Joining a multicopter's upright leg to the middle of its skid is this part's job. Both are carbon tubes of 12 mm nominal size, 11.95 mm across as made, with a 10 mm bore; the skid lies level, and the leg's lower end stands 7.5 mm above the skid's axis. The ground is 10.5 mm below that axis, as rubber feet at the skid's ends hold it up. In a hard landing the leg pushes down with about 340 N. The skid is 314 mm long and stays in the part for life, while the leg must come out for repair. Yearly quantity: 240.

The two tubes get different joints. The skid is permanent, so it is glued into a barrel 40 mm long, which gives pi x 12 x 40 = 1,500 mm² of bond. Glue wiped on at the end would be scraped off on the way in, so a 2 mm port in the barrel's side lets it be injected once the tube is in place. The 11.95 mm tube leaves a gap of only 0.025 mm all round in its 12 mm bore, so the glue must be a thin one that runs, not a paste.

The leg stands in a slit clamp above, 16.5 mm deep, with one M2.5 pinch screw. It rests on the floor of its seat: 340 N on the tube's 34 mm² end is 10 MPa. That floor is 1.5 mm thick over the skid.

The barrel is 16 mm across, which leaves 2.5 mm to the ground. Two crossing bores that must be square to each other suit milling, and 6061-T6 is strong enough.

CAD program (build123d, mm):

```python
"""Skid tee."""

import math
from collections import namedtuple
from functools import cache
from build123d import *

LEG_D = 12
PITCH = {2: 0.4, 2.5: 0.45, 3: 0.5, 4: 0.7}  # metric coarse threads
CLEAR = {2: 2.4, 2.2: 2.5, 2.5: 2.9, 2.9: 3.2, 3: 3.4}
LEAD_IN = 0.4
EAR_HALF = 4
EAR_R = 3
SLIT = 1
SAW_R = 12.5
SMALL_R, SMALL_EAR_HOLE, SMALL_EAR_R, SMALL_SAW_OUT = 7.5, 10.5, 3, 17.5
TEE_R, TEE_LONG, TEE_TOP, TEE_FLOOR, TEE_SAW_IN, TEE_PORT = 8, 40, 24, 7.5, 10, (2, 2.5)  # the skid's glue is injected through the port: its diameter and height
X, Y, Z = Vector(1, 0, 0), Vector(0, 1, 0), Vector(0, 0, 1)
ON_FLOOR = (Align.CENTER, Align.CENTER, Align.MIN)
Bore = namedtuple("Bore", "at along d depth thread reamed", defaults=(0, False))  # thread: its length, at the major diameter


def drill(bores):
    """Cuts holes into the part that is being built. Past its thread, a tapped hole has the core size; a reamed one has a lead-in."""
    for b in bores:
        with Locations(Plane(b.at, z_dir=b.along)):
            Cylinder(b.d / 2, b.thread or b.depth, align=ON_FLOOR, mode=Mode.SUBTRACT)
            if 0 < b.thread < b.depth:
                Cylinder((b.d - PITCH[b.d]) / 2, b.depth, align=ON_FLOOR, mode=Mode.SUBTRACT)
            if b.reamed:
                Cone(b.d / 2 + LEAD_IN, b.d / 2, LEAD_IN, align=ON_FLOOR, mode=Mode.SUBTRACT)


def tube_seat(mouth, along, d, depth):
    """A flat-bottomed bore with a lead-in."""
    with Locations(Plane(mouth, z_dir=along)):
        Cylinder(d / 2, depth, align=ON_FLOOR, mode=Mode.SUBTRACT)
        Cone(d / 2 + LEAD_IN, d / 2, LEAD_IN, align=ON_FLOOR, mode=Mode.SUBTRACT)


def outline(points, radius=0):
    """A polygon with rounded corners."""
    turn = sum(a[0] * b[1] - a[1] * b[0] for a, b in zip(points, [*points[1:], points[0]]))
    with BuildSketch(mode=Mode.PRIVATE) as shape:
        Polygon(*(points if turn > 0 else points[::-1]), align=None)
        if radius:
            fillet(shape.vertices(), radius)
    return shape.sketch


def hollow_corners(builder):
    """The inside corners of a sketch, where a cutter leaves its radius."""
    return [v for v in builder.vertices() if sum(builder.face().is_inside(Vector(v) + Vector(p)) for p in circle_of(0.1, 24, 5)) > 13]


def flip_y(points):
    return [(a, -b) for a, b in points]


def whole(half):
    """An outline that is symmetric about the first axis, from its one half."""
    return half + flip_y([p for p in half if p[1]])[::-1]


def circle_of(d, count, start=0):
    return [(d / 2 * math.cos(a), d / 2 * math.sin(a)) for a in (math.radians(start + 360 * k / count) for k in range(count))]


def flat_on(radius, wide):
    """A flat that stands on a circle toward x, and runs back into it along two tangents."""
    turn = 2 * math.atan(wide / 2 / radius)
    return outline(whole([(0, 0), (radius * math.cos(turn), radius * math.sin(turn)), (radius, wide / 2)]))


def clamp_section(radius, out, sides=(1,), flat=0):
    """Across a tube clamp: the round socket, its flats above and below, and its ears."""
    with BuildSketch(mode=Mode.PRIVATE) as section:
        Circle(radius)
        if flat:
            add([Rot(0, 0, turn) * flat_on(radius, flat) for turn in (-90, 90)])
        with Locations(*[(s * out / 2, 0) for s in sides]):
            Rectangle(out, 2 * EAR_HALF)
        fillet(hollow_corners(section), EAR_R)
    return section.sketch


@cache
def leg_clamp(length, rib, saw_in):
    """A slit 12 mm clamp along z, its mouth at z = 0 and its ear toward x."""
    tip, hole_z = SMALL_EAR_HOLE + SMALL_EAR_R, -SMALL_EAR_R
    with BuildPart() as clamp:
        extrude(clamp_section(SMALL_R, tip), amount=-length)
        with BuildSketch(Plane.XZ) as side:
            add(outline([(-SMALL_R - 1, 0), (SMALL_EAR_HOLE, 0), (SMALL_EAR_HOLE, hole_z), (rib, hole_z), (rib, -length), (-SMALL_R - 1, -length)]))
            with Locations((SMALL_EAR_HOLE, hole_z)):
                Circle(SMALL_EAR_R)
            fillet(hollow_corners(side), EAR_R)
        extrude(amount=SMALL_R + 1, both=True, mode=Mode.INTERSECT)
        with BuildSketch(Plane.XZ):
            SlotCenterPoint((SMALL_SAW_OUT, 0), (SMALL_SAW_OUT, saw_in), 2 * SAW_R)
        extrude(amount=SLIT / 2, both=True, mode=Mode.SUBTRACT)
        drill(leg_clamp_holes(Pos()))
    return clamp.part


def leg_clamp_holes(mouth):
    at, along = lambda y: (mouth * Pos(SMALL_EAR_HOLE, y, -SMALL_EAR_R)).position, -Plane(mouth).y_dir
    return [Bore(at(EAR_HALF), along, CLEAR[2.5], EAR_HALF), Bore(at(0), along, 2.5, EAR_HALF, EAR_HALF)]


TEE_MOUTH = Pos(0, 0, TEE_TOP) * Rot(0, 0, -90)


def tee_port():
    return Bore((0, -TEE_R, TEE_PORT[1]), Y, TEE_PORT[0], TEE_R / 2)


with BuildPart() as part:
    Cylinder(TEE_R, TEE_LONG, rotation=(0, 90, 0))
    add(TEE_MOUTH * leg_clamp(TEE_TOP, TEE_R, TEE_SAW_IN))
    tube_seat(TEE_MOUTH.position, -Z, LEG_D, TEE_TOP - TEE_FLOOR)
    tube_seat((-TEE_LONG / 2, 0, 0), X, LEG_D, TEE_LONG)
    drill([tee_port()])

result = part.part
```
